At each front corner of a small indoor robot, an upright plate carries the idler wheel of a rubber track. The idler's 4-40 axle is clamped through it, and the track pulls the wheel rearward with up to 40 N when the drive stalls, 24 mm outboard of the plate's middle plane. All sizes run from the axle. Two decks, each 6 mm thick, lie 19.05 mm apart with the axle midway between them. The lower deck's front edge is 3 mm behind the axle, and it has a slot 12.95 x 6.25 mm centred 15.5 mm behind. The upper deck's front edge is 9.5 mm ahead, with an open notch 6.25 mm wide that runs back to 3.3 mm behind. A moving bar starts 26.1 mm behind the axle. The robot needs a right and a left plate, 600 a year in all.

The track tries to swivel the plate, so it has to be held in both decks. I cut it from 6 mm acrylic by laser, which makes tabs, outline and the 3.1 mm axle hole in one pass and lets one flat shape serve both sides.

A 12.7 mm tab stands in each deck. Ahead of the lower tab a lip hangs in front of the deck's edge, so tab and lip hold 6 mm of deck between them. Three of the tabs' corners have 0.5 mm chamfers to find their slots.

Between the decks the plate runs back to 25.5 mm behind the axle, 0.6 mm short of the moving bar. The front edge is an R46 arc. It starts at the lip and ends almost upright, flush with the upper deck's front edge.

The part in FreeCAD (millimetres):

```python
"""Nose plate, lying flat: x runs rearward and y up. Origin on the idler's axle. A tab stands in each deck, and a lip hangs before the lower one."""

import math

import FreeCAD as App
import Part
from FreeCAD import Vector

INCH = 25.4
NO4_HOLE = 3.1
STANDOFF_L = 3 / 4 * INCH
SHEET = 6  # set to each lot's measured thickness before cutting: the slots follow it
TAB_PLAY = 0.25
ENTRY = 0.5  # lead-in on the tabs
UPPER_FRONT = -89.5
LOWER_FRONT = -77
IDLER_Y = -80
TAB_L = 12.7
NOSE_REAR, NOSE_R, NOSE_LAND = -54.5, 46, 0.8
NOSE_TAB_Y = -64.5

gap, face = STANDOFF_L / 2, STANDOFF_L / 2 + SHEET
front, rear, lip = UPPER_FRONT - IDLER_Y, NOSE_REAR - IDLER_Y, LOWER_FRONT - TAB_PLAY / 2 - IDLER_Y
tab0, tab1 = NOSE_TAB_Y - TAB_L / 2 - IDLER_Y, NOSE_TAB_Y + TAB_L / 2 - IDLER_Y

points = [Vector(x, y, 0) for x, y in (
    (front, face), (front + TAB_L - ENTRY, face), (front + TAB_L, face - ENTRY), (front + TAB_L, gap),
    (rear, gap), (rear, -gap),
    (tab1, -gap), (tab1, -face + ENTRY), (tab1 - ENTRY, -face),
    (tab0 + ENTRY, -face), (tab0, -face + ENTRY), (tab0, -gap),
    (lip, -gap), (lip, -face), (lip - NOSE_LAND, -face),
)]

# The nose bulges forward between the lip and the upper tab
start, end = points[-1], points[0]
chord = end - start
sagitta = NOSE_R - math.sqrt(NOSE_R**2 - (chord.Length / 2) ** 2)
forward = Vector(-chord.y, chord.x, 0).normalize()
middle = (start + end) * 0.5 + forward * sagitta
nose = Part.Arc(start, middle, end).toShape()

outline = Part.Wire(Part.makePolygon(points).Edges + [nose])
plate = Part.Face(outline).extrude(Vector(0, 0, SHEET))
result = plate.cut(Part.makeCylinder(NO4_HOLE / 2, SHEET + 2, Vector(0, 0, -1)))
Part.show(result)
```
